A micro servo in the lid of a delivery robot turns the hook that locks it, and needs a mount. Taking the servo's shaft axis, in the plane under its ears, as datum: the body is 22.8 × 12.2 mm, midway between its ear screws, and reaches 15.9 mm back; the ear screws of 2.2 mm lie 19.2 mm to one side and 8.6 mm to the other; the lead leaves the body's end on the 19.2 mm side, 12 mm back; the surface to stand on is 14.7 mm below, with holes for two M3 screws that come from underneath, 27 mm to each side and 12 mm back; the lid's roof is 31 mm above that surface. The servo gives 0.18 N m at most, and a pull on the lid is borne elsewhere. Build rate: 250 robots a year, one each.

The only load is the servo's own torque. Over ear screws 27.8 mm apart it makes 0.18 / 0.0278 = 6.5 N at each, so thin sheet is enough. I take 1.52 mm aluminium 5052, laser cut and folded once into an angle.

The upright stands exactly in the plane of the ears. It has a slot 23.3 mm wide, which leaves the body about 0.25 mm on each side and below. A closed opening of that width wouldn't let the servo in: its lead, about 1.2 mm thick, doesn't pass that gap, and tilted with the lead first, the body needs √(22.8² + 6²) = 23.6 mm, where 6 mm is from its rear past the lead and the sheet. So the slot runs out through the top edge, and the servo drops in from above with its lead already behind the sheet. The narrower of the two posts beside the slot is still 17 mm wide, ample for 6.5 N along it. The ear screws cut their own threads in 1.7 mm holes.

The foot points back under the servo's body, 68 mm wide and 19 mm deep, where it takes no extra room. The M3 screws come from below, and nobody can hold a nut once the roof is on, so the foot has clinched nuts.

The upright is 26 mm high, which leaves 5 mm under the roof.

CAD program (CadQuery, mm):

```python
"""Servo bracket, drawn where it sits in the robot.

The brief's datum is at x = 0, y = SERVO_Y, z = LATCH_Z; z is up, and back from the ears is -y.
"""

import cadquery as cq

THIN = 1.52
THICK = 2.28
PILOT = {2.2: 1.7, 2.9: 2.3, 4.2: 3.3}  # holes for thread-forming screws
CLINCH = {3: (4.2, 6.3, 1.5), 4: (5.4, 7.9, 2), 5: (6.4, 8.7, 2)}  # self-clinching nuts: hole, body, height
FRAME_FRONT = -174
BAND_Z = 477
LATCH_Z = 494
KEEPER_Z = BAND_Z + THICK
SPLINE_AT = 11.5
HORN_L = 4.5
CLAW_Y = FRAME_FRONT - 6.5  # the claw's front face
SERVO_Y = CLAW_Y - HORN_L - SPLINE_AT  # under the servo's ears
SERVO_HOLES, SERVO_FOOT = (-19.2, 8.6), [(x, SERVO_Y - 12) for x in (-27, 27)]

t, knee = THIN, SERVO_Y - 2 * THIN
bend_z = KEEPER_Z + 2 * t
top = bend_z + 23

part = (
    cq.Workplane("YZ")
    .moveTo(SERVO_Y - 19, KEEPER_Z)
    .lineTo(knee, KEEPER_Z)
    .tangentArcPoint((SERVO_Y, bend_z), relative=False)
    .lineTo(SERVO_Y, top)
    .lineTo(SERVO_Y - t, top)
    .lineTo(SERVO_Y - t, bend_z)
    .tangentArcPoint((knee, KEEPER_Z + t), relative=False)
    .lineTo(SERVO_Y - 19, KEEPER_Z + t)
    .close()
    .extrude(34, both=True)
)
part = part.edges("|Z and <Y").fillet(4)
part = part.edges("|Y and >Z").fillet(5)

# The slot is open at the top: the servo drops in with its lead behind the sheet
front = cq.Workplane("XZ", origin=(0, SERVO_Y + 1, 0))
slot = front.center(sum(SERVO_HOLES) / 2, LATCH_Z - 6.35 + 15).rect(23.3, 30).extrude(3)
servo_holes = (
    cq.Workplane("XZ", origin=(0, SERVO_Y + 1, 0))
    .pushPoints([(x, LATCH_Z) for x in SERVO_HOLES])
    .circle(PILOT[2.2] / 2)
    .extrude(3)
)
foot_holes = (
    cq.Workplane("XY", origin=(0, 0, KEEPER_Z - 1))
    .pushPoints(SERVO_FOOT)
    .circle(CLINCH[3][0] / 2)
    .extrude(3)
)

result = part.cut(slot).cut(servo_holes).cut(foot_holes)
```
